Cloth, sometimes tacky with binder, is pressed against this plate while needles come through it. Origin: centre of the underside, which lies on a flat 30 x 30 head.
- Eight Ø2 needles pass at 30° to the plate. Four come from +x at y 12.5, 5.35, -1.8 and -8.95; four from -x at the opposite y. All cross x = 0 at z 0.9.
- Tips end at z 5.5 when out and z 2.0 when in. They must stand out by at least 2 and hide by at least 0.5.
- Release air comes from a groove in the head, 2.4 wide and 27.5 long, along y at x = 0.
- Ø2.98 steel sleeves stand 1.16 out of the head at ±(11, 8.9) and ±(11, -11.5). M2 screws with heads Ø4 x 1.6 seat on them and must not touch the cloth.
- The robot presses with 100 N. Make 1,000 a year.

Binder hardly sticks to PTFE, so I mill the pad from PTFE plate. A thickness of 3 puts the tips 2.5 out and 1 in.

PTFE creeps under a tight screw. The counterbores therefore leave a land of 1.2 around sleeves 1.16 high: the screw heads land on steel and pinch the pad by only 0.04. They end about 0.2 below the face. The sleeves also locate the pad through 3.1 mm holes.

The needle holes are 2.3 across, drilled at 30°. A straight 1.3 mm hole crosses each one near the middle. It carries air up from the groove and blunts the feather edge that a slanted hole leaves. The full 30 x 30 size keeps the 100 N to about 0.15 MPa on the face that the holes leave, and a 0.8 chamfer keeps the rim from catching cloth.

The model, in CadQuery:

```python
"""Pad."""

import math
import cadquery as cq

THICK = 30  # base, head and pad, front to back
SLOPE = 30  # needles to the pad
HEAD_H, TOWER_W, CROSS_H = 39, 30, 39.9
NEEDLE_PITCH, NEEDLE_SPAN, TIP_RISE = 7.15, 25, 2.5
NEEDLE_YS = [NEEDLE_SPAN / 2 - k * NEEDLE_PITCH for k in range(4)]
GUIDE_D = 2.3  # bores that lead the needles through head and pad
NOZZLE_D = 1.3  # a blow-off hole crosses each needle hole and blunts its feather edges
PAD_T, PAD_CHAMFER = 3, 0.8
PAD_SCREW_X = 11
PAD_SCREW_SPAN = 20.4
PAD_STAGGER = 1.3
PAD_SCREWS = [(i * PAD_SCREW_X, j * PAD_SCREW_SPAN / 2 - i * PAD_STAGGER) for i, j in ((1, 1), (-1, 1), (-1, -1), (1, -1))]
PAD_CBORE_D, PAD_CBORE_H = 4.4, 1.8
PAD_CLEAR_D = 3.1
SIN, COS = math.sin(math.radians(SLOPE)), math.cos(math.radians(SLOPE))
SIDES = [1, -1]
NOZZLE_X = (HEAD_H + PAD_T / 2 - CROSS_H) * COS / SIN
NOZZLES = [(-way * NOZZLE_X, way * y) for way in (1, -1) for y in NEEDLE_YS]
TIP_U = -(HEAD_H + PAD_T + TIP_RISE - CROSS_H) / SIN


def guides(side):
    across = cq.Plane(origin=(0, 0, CROSS_H - HEAD_H), xDir=(0, side, 0), normal=(side * COS, 0, -SIN))
    return (
        cq.Workplane(across)
        .pushPoints([(y, 0) for y in NEEDLE_YS])
        .circle(GUIDE_D / 2)
        .extrude(abs(TIP_U), both=True)
    )


pad = (
    cq.Workplane("XY")
    .box(TOWER_W, THICK, PAD_T, centered=(True, True, False))
    .faces(">Z")
    .chamfer(PAD_CHAMFER)
    .faces(">Z")
    .workplane(origin=(0, 0, PAD_T))
    .pushPoints(PAD_SCREWS)
    .cboreHole(PAD_CLEAR_D, PAD_CBORE_D, PAD_CBORE_H)
)
for side in SIDES:
    pad = pad.cut(guides(side))
pad = (
    pad.faces(">Z")
    .workplane(origin=(0, 0, PAD_T))
    .pushPoints(NOZZLES)
    .hole(NOZZLE_D)
)

result = pad
```
